Between a caster's bracket and the deck of a delivery robot, something has to carry the cabinet's weight down to the caster. The bracket's level top is 3.04 mm steel at 103.04 mm above the floor, the deck's underside is at 210.65 and the deck is 6.35 thick; both have a 6.6 hole on the same upright line, countersunk in the deck, for M6 screws that reach 13 to 14 mm past the sheet. The load is up to 350 N downward, the base is dry inside, the nearest nuts leave a round space of 25 mm, and each robot has two such places, 600 a year.

The length follows from the two faces: 210.65 - 103.04 = 107.61 mm. It decides whether the deck lies level, so both ends are faced in the lathe.

I take drawn aluminium bar of 16 mm as it comes, with no turning on the outside. With the M6 thread taken out, 173 mm² remains, and 350 N gives 2 MPa; strength doesn't set the diameter. It leaves 5 mm of wall round the thread and a broad ring to stand on, and it stays clear of the nuts.

Each end has an M6 thread 16 deep in a hole drilled 19 deep. The longer screw enters by under 14, so neither can bottom before it clamps. Both ends are alike, with a 0.5 chamfer, so a fitter can't put the post in upside down.

The part in CadQuery (millimetres):

```python
"""Deck post. It stands on z = 0, which is the bracket's top, 103.04 above the floor."""

import math
import cadquery as cq

SKIN = 3
SKIRT_TOP = 220
THICK = 3.04
DECK_T = 6.35
PITCH = {2.5: 0.45, 3: 0.5, 4: 0.7, 5: 0.8, 6: 1, 8: 1.25, 10: 1.5}
CORE = {2.5: 2.05, 3: 2.5, 4: 3.3, 5: 4.2, 6: 5, 8: 6.8, 10: 8.5}
LEAD = 0.5
DECK_TOP = SKIRT_TOP - SKIN
DECK_UNDER = DECK_TOP - DECK_T
CASTER_HEIGHT = 100
BRACKET_TOP = CASTER_HEIGHT + THICK
POST_D = 16
POST_THREAD = 16
POST_LENGTH = DECK_UNDER - BRACKET_TOP


def drilled(d, depth, thread, thread_depth):
    """A blind hole down from z = 0 that ends in the drill's point, with its thread."""
    return (
        cq.Workplane("XZ")
        .polyline([
            (0, 0),
            (thread / 2, 0),
            (thread / 2, -thread_depth),
            (d / 2, -thread_depth),
            (d / 2, -depth),
            (0, -depth - d / 2 / math.tan(math.radians(59))),
        ])
        .close()
        .revolve(360, (0, 0), (0, 1))
    )


def tapped(d, depth):
    return drilled(CORE[d], depth + 3 * PITCH[d], d, depth)


d = POST_D
length = POST_LENGTH
thread = 6
depth = POST_THREAD

hole = tapped(thread, depth)

result = (
    cq.Workplane("XY")
    .circle(d / 2)
    .extrude(length)
    .edges("%CIRCLE")
    .chamfer(LEAD)
    .cut(hole.translate((0, 0, length)))
    .cut(hole.rotate((0, 0, 0), (1, 0, 0), 180))
)
```
